An enclosed power supply has its fixing threads in its underside, where no screwdriver reaches once it stands in its housing. Two feet, one under each side, should let a fitter remove it from above.
- Supply: 99 mm long, 230 g, flat underside. Each foot meets two M3 threads 74 mm apart along the length, centred. Screws may enter them by no more than 2 mm.
- Housing floor: flat aluminium, with two M3 threads per foot, 110 mm apart, on the same line and centred on the supply.
- The supply sheds its heat through its underside into the floor.
- The carriage it belongs to gets dropped and shaken.
- 400 feet a year.

Each foot is a flat strip under the supply that sticks out at both ends, where its screws can be reached. I laser-cut it from 3 mm 5052 sheet. Aluminium leads heat down to the floor, and a flat strip needs no bending.

The thickness follows from the shallow threads. A standard M3 x 5 countersunk screw, flush with the underside, passes 3 mm of foot and enters the supply by a nominal 2 mm. That leaves nothing for tolerance: a screw of this length may be 0.24 mm too long, and would then go in by 2.24 mm. So each screw is first tried in its foot, and filed back if more than 2 mm stands out. The countersinks also let the strip lie flat on the floor.

The strip is 120 mm long, with 3.4 mm holes 110 mm apart. These lie 5.5 mm beyond the supply's ends, so an M3 button head clears the case by more than 2 mm. At 12 mm wide there is metal all round the countersinks, and the contact area helps the heat. The fitter undoes four screws from above and lifts out the supply with its feet.

The model, in FreeCAD:

```python
"""Supply foot. With two of these under it, the supply is changed from above."""

import FreeCAD as App
import Part
from FreeCAD import Vector

SUPPLY_SCREWS = (62, 74)
FOOT, FOOT_T, FOOT_SCREWS = (12, 120), 3, (SUPPLY_SCREWS[0], 110)
CLEARANCE_HOLE = {3: 3.4, 4: 4.5, 5: 5.5, 6: 6.6}
SIDES = (-1, 1)


def drilled(shape, points, d, depth, lead=0.0):
    """The shape with holes going up from these points."""
    for point in points:
        shape = shape.cut(Part.makeCylinder(d / 2, depth, point))
        if lead:
            shape = shape.cut(Part.makeCone(d / 2 + lead, d / 2, lead, point))
    return shape


def countersunk(shape, points, d, depth):
    """Clearance hole for a screw to ISO 10642."""
    return drilled(shape, points, CLEARANCE_HOLE[d], depth, 1.12 * d - CLEARANCE_HOLE[d] / 2)


foot = Part.makeBox(*FOOT, FOOT_T, Vector(-FOOT[0] / 2, -FOOT[1] / 2, 0))
foot = foot.makeFillet(3, [e for e in foot.Edges if e.BoundBox.ZLength > FOOT_T / 2])
foot = drilled(foot, [Vector(0, s * FOOT_SCREWS[1] / 2, 0) for s in SIDES], CLEARANCE_HOLE[3], FOOT_T)
foot = countersunk(foot, [Vector(0, s * SUPPLY_SCREWS[1] / 2, 0) for s in SIDES], 3, FOOT_T)

result = foot
Part.show(result)
```
